We need the side member of a welded, flat-topped carrier deck, 1,300 mm wide and 1,120 long. Measure from the deck's front edge. The front and rear members are 40 × 40 × 2 square tube with 3 mm corners, cut at 45 degrees at the deck's corners. Three more such tubes butt squarely against the inner side, centred at 265, 565 and 960. All tops are flush, because payload clamps grip 40 mm bar anywhere on the deck. The deck rests on supports at 20 and 960. Take 1,500 N anywhere between them. A bracket 40 wide is welded underneath at 675. It works outdoors in rain and is hosed down; the joints are welded all round before coating. 200 a year.

The clamps and the flush joints settle the section: 40 × 40 × 2 tube in S235, which saws and welds easily. I cut it 1,120 mm long on the outer side and mitre both ends at 45 degrees. That leaves 1,040 on the inner side, closes the deck's corners without caps and shows no open tube end.

With 1,500 N midway between supports 940 apart, the moment is 1,500 × 0.94 / 4 = 353 N m. The section modulus is about 3,300 mm³ where the underside is drilled, so the stress is about 107 MPa, under half of S235's yield.

The all-round welds shut the tube. One 4 mm hole in the middle of the underside lets hot air out during welding and water out later. The three inner tubes butt against plain wall, so the rail needs no other holes, and one sawn piece serves both sides when turned round.

The model, in CadQuery:

```python
"""Deck rail, drawn along X about its middle, which lies 560 behind the deck's front edge.

Its long outer side faces -Y, and its top +Z.
"""

import cadquery as cq

TUBE, TUBE_WALL, TUBE_CORNER = 40, 2, 3  # EN 10305-5 square tube
DECK_LENGTH = 1120
GAUGE = 1120
GAUGE_STEP = 50
GAUGE_HOLES = 6
GAUGE_HOLE_X = tuple(GAUGE / 2 + GAUGE_STEP * (0.5 - k) for k in range(GAUGE_HOLES))
SLEEVE_HOLE = 22.2
VENT = 4  # lets the air out of a closed tube while it is welded, and water out afterwards
LEFT, RIGHT = SIDES = (-1, 1)
length = DECK_LENGTH
mitred = True
gauge_holes = False
vents = (0,)

bore = (
    cq.Workplane("XY")
    .box(length, TUBE - 2 * TUBE_WALL, TUBE - 2 * TUBE_WALL)
    .edges("|X")
    .fillet(TUBE_CORNER - TUBE_WALL)
)
tube = cq.Workplane("XY").box(length, TUBE, TUBE).edges("|X").fillet(TUBE_CORNER).cut(bore)

if mitred:
    middle = (length - TUBE) / 2
    tube = tube.intersect(
        cq.Workplane("XY")
        .polyline(
            [
                (-middle - TUBE, -TUBE),
                (middle + TUBE, -TUBE),
                (middle - TUBE, TUBE),
                (-middle + TUBE, TUBE),
            ]
        )
        .close()
        .extrude(TUBE, both=True)
    )

if gauge_holes:
    tube = tube.cut(
        cq.Workplane("XZ")
        .pushPoints([(side * x, 0) for side in SIDES for x in GAUGE_HOLE_X])
        .circle(SLEEVE_HOLE / 2)
        .extrude(TUBE, both=True)
    )

for x in vents:
    tube = tube.cut(cq.Workplane("XY").center(x, 0).circle(VENT / 2).extrude(-TUBE))

result = tube
```
